Each arm of a folding quadcopter has to click at the ends of its swing and stay open against about 0.18 N m. Its round root, 8.5 mm in radius, turns on an upright axis, our datum, and has notches 0.9 mm deep with 0.7 mm seats; the open one has a 62° flank. The piece mounts on two 3 mm pegs, 4.2 mm long. They stand 10 and 9.2 mm out along the line from the axis through the notch, and 16 and 20.8 mm to the side of it, between housing faces 5.6 mm apart. The notches run from 0.8 mm above the lower face to the root's top, 1.2 mm below the upper one. The root slides in endways as the body is closed, and on two of the four corners the piece is fitted upside down. Yearly need: 200,000.

This is a spring that is bent at every fold, so I mould it in acetal, which is springy and slides well on other plastics. A leaf 5.6 mm high tapers from 2.4 mm at the pegs to 1.1 mm at the nose, which spreads the bending along it.

The nose is moulded 0.3 mm too far in, so it sits in the notch without rattle. Riding out lifts it 0.3 + 0.9 = 1.2 mm, for an estimated 12 N. The 62° flank ends sooner, when the nose has risen 0.9 − 0.7 × (1 − cos 62°) = 0.53 mm from its seat. There the leaf is lifted 0.83 mm and pushes with 8.3 N, which gives 8.3 × tan 62° × 8.5 = 133 N mm before friction, a quarter short of the torque asked. Friction has to make up the rest: at a coefficient of 0.12, or 7°, it is 8.3 × tan 69° × 8.5 = 184 N mm. Dry acetal on plastic usually has that or more, but a greased flank would let the arm go sooner. Stress near the eye is 12 × 13.5/(5.6 × 2.2²/6) = 36 MPa.

The nose has a 0.7 mm radius to fit the seat, and ramps at both ends lead it onto the root. Top and bottom are alike, so one piece serves all corners. The eyes have 2.9 mm holes that press onto the pegs, with lead-ins on both faces.

The model, in CadQuery:

```python
"""Detent."""

import math
import cadquery as cq

NOTCH_DEEP = 0.9
LEAF_FOOT, LEAF_TOP, LEAF_TIP, LEAF_HEEL, LEAF_PRELOAD = 24.2, 29.8, 1.1, 2.4, 0.3  # tapered detent
LEAF_PEGS = [(10, 16), (9.2, 20.8)]
LEAF_PEG = 3
LEAF_EYE = 4.9
NOSE_R, NOSE_HIGH, NOSE_RAMP = 0.7, 3.2, (0.5, 0.6)  # the ramp leads the nose in as the shell is closed
ROOT_R = 8.5


def polar(r, angle, about=(0, 0)):
    return about[0] + r * math.cos(math.radians(angle)), about[1] + r * math.sin(math.radians(angle))


def tangent_heading(a, b):
    """Where the tangent from one circle (x, y, r) to the next faces."""
    return math.degrees(math.atan2(b[1] - a[1], b[0] - a[0]) - math.acos((a[2] - b[2]) / math.dist(a[:2], b[:2])))


def outline(circles, z):
    """A wire at height z around anticlockwise circles (x, y, r), joined by tangents."""
    following = circles[1:] + circles[:1]
    normals = [tangent_heading(a, b) for a, b in zip(circles, following)]
    x, y, r = circles[0]
    wire = cq.Workplane("XY", origin=(0, 0, z)).moveTo(*polar(r, normals[-1], (x, y)))
    for k, ((ax, ay, ra), (bx, by, rb)) in enumerate(zip(circles, following)):
        turn = (normals[k] - normals[k - 1]) % 360
        wire = wire.threePointArc(
            polar(ra, normals[k - 1] + turn / 2, (ax, ay)), polar(ra, normals[k], (ax, ay))
        ).lineTo(*polar(rb, normals[k], (bx, by)))
    return wire.close().val()


def drafted(circles, high, draft):
    """A wall that narrows from its root at z = 0 to its tip."""
    inset = high * math.tan(math.radians(draft))
    tip = [(x, y, r - inset) for x, y, r in circles]
    return cq.Workplane(obj=cq.Solid.makeLoft([outline(circles, 0), outline(tip, high)], True))


NOSE_SEAT = ROOT_R - NOTCH_DEEP + NOSE_R  # centre of the detent's nose in a notch
NOSE_FREE, LEAF_X = NOSE_SEAT - LEAF_PRELOAD, ROOT_R + 0.05 + LEAF_TIP / 2  # as moulded, and the middle of its leaf


def make_detent():
    """Origin on the fold axis. The nose lies in a notch of the arm's root."""
    half, (back, ramp) = (LEAF_TOP - LEAF_FOOT) / 2, NOSE_RAMP

    # upper half of the leaf and its eyes
    leaf = drafted([(LEAF_X, -0.9, LEAF_TIP / 2), (*LEAF_PEGS[0], LEAF_HEEL / 2)], half, 0.6)
    leaf = leaf.union(drafted([(*peg, LEAF_EYE / 2) for peg in LEAF_PEGS], half, 0.6))

    # peg holes with their lead-ins
    hole_r, lead = (LEAF_PEG - 0.1) / 2, 0.3 + 0.1
    mouth_r = hole_r + half * math.tan(math.radians(0.1))
    for x, y in LEAF_PEGS:
        leaf = leaf.cut(cq.Workplane(obj=cq.Solid.makeCone(hole_r, mouth_r, half, cq.Vector(x, y, 0))))
        leaf = leaf.cut(
            cq.Workplane(obj=cq.Solid.makeCone(hole_r - 0.1, hole_r - 0.1 + lead, lead, cq.Vector(x, y, half - lead)))
        )
    leaf = leaf.union(leaf.mirror("XY"))

    # nose, ramped at both ends
    sections = [
        outline([(NOSE_FREE + shift, 0, NOSE_R), (LEAF_X, -0.8, 0.3), (LEAF_X, 0.8, 0.3)], z)
        for z, shift in (
            (-NOSE_HIGH / 2, back),
            (ramp - NOSE_HIGH / 2, 0),
            (NOSE_HIGH / 2 - ramp, 0),
            (NOSE_HIGH / 2, back),
        )
    ]
    return leaf.union(cq.Workplane(obj=cq.Solid.makeLoft(sections, True)))


result = make_detent()
```
